A benchtop router's base has two end plates, joined along each side by one of these rails. The rail also carries the feet. Datum: the lower outer corner of the end plates, at the middle of the base's length.

- End plates: 15 mm thick, outer faces 520 mm apart. Each has an M6 thread in its lower edge, 18 mm inboard and 252.5 mm from the middle.
- Two rubber feet, 30 mm across, with M5 screws 14 mm inboard and 224 mm from the middle.
- A cable tray hangs below on M4 screws, 5 mm inboard, at 83.5 and 250.5 mm each way. It is fitted on the left only; one part must serve both sides.
- Room: a drag chain runs 4.5 mm outboard, and a moving plate passes 45 mm above the datum.
- Load: 120 N at a foot.
- Dry, dusty room; 1,600 a year.

The rail has to wrap a corner along 520 mm, so an L section extruded in 6063 gives it its form, and only sawing, end chamfers and holes remain. The saw leaves both ends sharp where a hand meets them, so their edges are broken by 0.3 mm.

The floor is 5 mm thick, which gives the M5 foot screws a full diameter of thread. It is 40 mm wide, so the whole 30 mm foot bears on its flat part. The wall is 4 mm thick and stays half a millimetre clear of the chain. It rises 37 mm above the corner, under the moving plate.

A foot sits 28.5 mm from the end-plate screw, so 120 N bends the rail with 3.4 N m. The floor alone would see about 30 MPa where the holes weaken it.

All holes lie symmetrically about the middle. Turned end for end, the rail fits the other side, and the four tray threads there stay empty.

The part in build123d (millimetres):

```python
"""Side rail."""

import math
from collections import namedtuple
from build123d import *

TAP_DRILL = {3: 2.5, 4: 3.3, 5: 4.2, 6: 5, 8: 6.8}
CLEAR = {3: 3.4, 4: 4.5, 5: 5.5, 6: 6.6}
LEAD_IN = 0.5  # chamfer at the mouth of each seat
EDGE_BREAK = 0.3  # milled on the cut edges, which a hand meets
DRILL_POINT = 140
REAM_STOCK, REAM_ROOM = 0.2, 0.6  # a reamer's hole is drilled this much smaller, and if blind this much deeper
FOOT_X = 146
FOOT_Y = 36
BASE_W, BASE_L = 320, 520
RAIL_W, RAIL_H, RAIL_FLOOR, RAIL_WALL, RAIL_BOLT_X, RAIL_LINE = 40, 42, 5, 4, 142, 17
PLATE_T = 15
TRAY_BOLT_X = -155
TRAY_BOLT_PITCH = 167
TRAY_BOLTS = [(k - 1.5) * TRAY_BOLT_PITCH for k in range(4)]  # from the middle of the rail
UP = (0, 0, 1)


def at(point, axis=UP, x_dir=None):
    """A place whose z runs along axis."""
    return Location(Plane(origin=point, x_dir=x_dir, z_dir=axis))


def turned(*points):
    """The half section of a turned piece about z, from (diameter, z) pairs."""
    with BuildSketch(Plane.XZ) as half:
        Polygon(*[(d / 2, z) for d, z in points], align=None)
    return half.sketch


def fine_lines(points, turn=0):
    """V-grooves in an extrusion's outline; unturned, they cut toward +x."""
    with Locations(*points):
        Polygon((0, -0.7), (0.4, 0), (0, 0.7), align=None, rotation=turn, mode=Mode.SUBTRACT)


Holes = namedtuple("Holes", "kind d depth at along through thread", defaults=(False, 0))


def drilled(d, depth, points, along):
    return Holes("drill", d, depth, points, along, True)


def tapped_through(m, depth, points, along):
    return Holes("tap", m, depth, points, along, True, depth)


def cut_holes(table):
    for h in table:
        if h.kind == "countersink":
            wall = [(h.d, 0), (0, h.depth)]
        elif h.kind == "tap" and not h.through:
            core = TAP_DRILL[h.d]
            point = core / 2 / math.tan(math.radians(DRILL_POINT / 2))
            wall = [(h.d, 0), (h.d, h.thread), (core, h.thread), (core, h.depth), (0, h.depth + point)]
        elif h.kind == "drill" and not h.through:
            wall = [(h.d, 0), (h.d, h.depth), (0, h.depth + h.d / 2 / math.tan(math.radians(DRILL_POINT / 2)))]
        elif h.kind == "ream" and not h.through:
            core, floor = round(h.d - REAM_STOCK, 1), h.depth + REAM_ROOM
            point = core / 2 / math.tan(math.radians(DRILL_POINT / 2))
            wall = [(h.d + 2 * LEAD_IN, 0), (h.d, LEAD_IN), (h.d, h.depth), (core, h.depth), (core, floor), (0, floor + point)]
        elif h.kind in ("seat", "bore", "ream"):
            wall = [(h.d + 2 * LEAD_IN, 0), (h.d, LEAD_IN), (h.d, h.depth), (0, h.depth)]
        else:
            wall = [(h.d, 0), (h.d, h.depth), (0, h.depth)]
        tool = Solid.revolve(turned((0, 0), *wall).face(), 360, Axis.Z)
        with Locations(*[at(p, h.along) for p in h.at]):
            add(tool, mode=Mode.SUBTRACT)


def side_rail_profile():
    """The origin is the inner corner, where the end plates lie."""
    toe, top = RAIL_WALL - RAIL_W, RAIL_H - RAIL_FLOOR
    with BuildSketch(Plane.XZ) as profile:
        Polygon((0, 0), (toe, 0), (toe, -1), (toe + 5, -RAIL_FLOOR), (RAIL_WALL, -RAIL_FLOOR), (RAIL_WALL, top - 2), (RAIL_WALL - 2, top),
            (0, top), align=None)
        fine_lines([(RAIL_WALL, RAIL_LINE)], 180)
    return profile.sketch


RAIL_HOLES = [
    drilled(CLEAR[6], RAIL_FLOOR, [(RAIL_BOLT_X - BASE_W / 2, s * (BASE_L - PLATE_T) / 2, -RAIL_FLOOR) for s in (-1, 1)], UP),
    tapped_through(5, RAIL_FLOOR, [(FOOT_X - BASE_W / 2, s * (BASE_L / 2 - FOOT_Y), -RAIL_FLOOR) for s in (-1, 1)], UP),
    tapped_through(4, RAIL_FLOOR, [(-TRAY_BOLT_X - BASE_W / 2, y, -RAIL_FLOOR) for y in TRAY_BOLTS], UP),
]

with BuildPart() as rail:
    extrude(side_rail_profile(), amount=BASE_L / 2, both=True)
    cut_holes(RAIL_HOLES)
    ends = rail.edges().group_by(Axis.Y)
    chamfer([*ends[0], *ends[-1]], EDGE_BREAK)

result = rail.part
```
